This is the visible belt between the torso and the skirt of a waitress-shaped robot. It hides the joint and keeps spilled soup out of it.

- Above: the torso's flat underside, an oval of 258 × 242 mm with 6 mm rounded edges, to which the belt is fixed for good.
- Below: the skirt's neck, about 258 × 242 mm. Its top is 16 mm under the torso and it carries foam tape, 6 mm thick and 10 wide, centred 29 mm under the torso. The neck may rise and fall a little as the skirt swells.
- Liquid that runs down the torso must go on over the outside of the skirt.
- A steel mast and its leads pass through an opening of 140 × 160 mm, 10 mm behind the oval's centre.
- It carries no load apart from the foam's pressure.
- 120 a year; no steel moulds.

A shallow cap, open downward, does both jobs: it covers the joint and sheds liquid like an eave. That shape vacuum-forms over a simple male mould from 3 mm ABS, of which about 2.4 mm is left.

It is 37 mm high, so it laps 21 mm over the skirt's neck. The outside is 270 × 254 at the lower edge and 4 mm less at the top, a draft of 3 degrees that frees it from the mould. Inside, about 3 mm remains round the neck for the tape, which is squeezed to roughly half. The neck can slide, but drips don't pass.

The top is flat, with a 6 mm corner like the torso's. After the mast's opening is routed, a ring at least 15 mm wide remains to be glued to the torso all round.

The model, in FreeCAD:

```python
"""Waist band, where it sits in the robot: z is the height above the floor, the torso's underside is at BAND_Z, and +x points to the rear."""

import math
import FreeCAD as App
import Part
from FreeCAD import Vector

WAIST_Z = 945
BAND_Z = 982
BAND_ROWS = [(WAIST_Z, -135, 0, 135, 127, 2.15, 2.15), (BAND_Z, -133, 0, 133, 125, 2.15, 2.15)]  # open below, so that it sheds spills over the skirt
WAIST_CORNER = 6
WAIST_OPENING = (140, 160, 20)
FORMED = 2.4
MAST_X = 10


def sin(angle):
    return math.sin(math.radians(angle))


def cos(angle):
    return math.cos(math.radians(angle))


def row_at(rows, place):
    """The row between the two given ones."""
    low, high = rows
    t = (place - low[0]) / (high[0] - low[0])
    return [a + t * (b - a) for a, b in zip(low, high)]


def skin_point(rows, z, angle):
    _, front, mid, back, half, n_front, n_back = row_at(rows, z)
    deep, n = (back - mid, n_back) if cos(angle) > 0 else (mid - front, n_front)
    r = (abs(cos(angle)) ** n + abs(sin(angle)) ** n) ** (-1 / n)
    return Vector(mid + deep * r * cos(angle), half * r * sin(angle), z)


def skin_normal(rows, z, angle):
    around = skin_point(rows, z, angle + 0.5) - skin_point(rows, z, angle - 0.5)
    return around.cross(skin_point(rows, z + 0.05, angle) - skin_point(rows, z - 0.05, angle)).normalize()


def skin_ring(rows, z, depth):
    """The closed outline that lies depth under the skin, carried along the skin to height z."""
    points = []
    for angle in (7.5 + 15 * k for k in range(24)):
        normal = skin_normal(rows, z, angle)
        point, uphill = skin_point(rows, z, angle) - normal * depth, Vector(0, 0, 1) - normal * normal.z
        points.append(point + uphill * ((z - point.z) / uphill.z))
    curve = Part.BSplineCurve()
    curve.interpolate(Points=points, PeriodicFlag=True, Parameters=[float(k) for k in range(25)])
    return Part.Wire([curve.toShape()])


def slab(size, z0, z1, at=(0, 0)):
    """A block of length, width and corner radius."""
    length, width, radius = size
    block = Part.makeBox(length, width, z1 - z0, Vector(at[0] - length / 2, at[1] - width / 2, z0))
    return block.makeFillet(radius, [e for e in block.Edges if e.BoundBox.ZLength > 1])


def band_body(depth=0, past=0):
    top = BAND_Z - depth
    body = Part.makeLoft([skin_ring(BAND_ROWS, z, depth) for z in (WAIST_Z - past, top)], True)
    return body.makeFillet(WAIST_CORNER - depth, [e for e in body.Edges if e.CenterOfMass.z > top - 1])


band = band_body()
band = band.cut(band_body(FORMED, 1))
band = band.cut(slab(WAIST_OPENING, BAND_Z - FORMED - 1, BAND_Z + 1, (MAST_X, 0)))

result = band
Part.show(result)
```
